An aluminium piston, bored 55 mm with a 0.5 mm chamfer, is clamped against a shoulder on a hollow rod, and this part holds it there. The rod offers an M54 x 1.5 thread from 2 to 10 mm behind the piston's flat rear face. At the end of the stroke the part enters a round chamber of 76 mm diameter; it is tightened before the cylinder is closed. If the load jams on the return stroke it takes 10.5 kN; 60 are made a year.

A hexagon nut of standard proportions for a 54 mm thread is over 80 mm wide and would not fit a 76 mm chamber, so this is a round nut driven from its face. At 70 mm outside it has 3 mm of room all round.

Four 4 mm holes, 6 mm deep, take a face pin spanner. They lie on a 62 mm circle, the middle of the 8 mm ring, with 2 mm of metal on each side.

The nut is 9 mm thick, so it ends 1 mm short of the rod thread's tip and has 7 mm engaged. On the piston it bears from 56 to 69 mm diameter, inside its own chamfer: 1,276 mm², so 10.5 kN gives 8 MPa, mild for aluminium.

I turn it from 303 stainless bar, which cuts a clean fine thread. Both outer edges have 0.5 mm chamfers. The push on the piston reverses with every stroke, so the nut is screwed tight with threadlocker on the rod's thread, to keep it from working loose.

The model, in CadQuery:

```python
"""Piston nut."""

import cadquery as cq

EDGE = 0.5
PISTON_THREAD = 54
SPANNER_DEPTH = 6
PISTON_NUT_D = 70
RING_NUT_T = 9
NUT_PIN_D = 4

thread = PISTON_THREAD
d = PISTON_NUT_D

nut = (
    cq.Workplane("XY")
    .circle(d / 2)
    .extrude(RING_NUT_T)
    .edges("%CIRCLE")
    .chamfer(EDGE)
    .faces(">Z")
    .workplane(origin=(0, 0, RING_NUT_T))
    .hole(thread)
)

nut = (
    nut.faces(">Z")
    .workplane(origin=(0, 0, RING_NUT_T))
    .polarArray((thread + d) / 4, 0, 360, 4)
    .hole(NUT_PIN_D, SPANNER_DEPTH)
)

result = nut
```
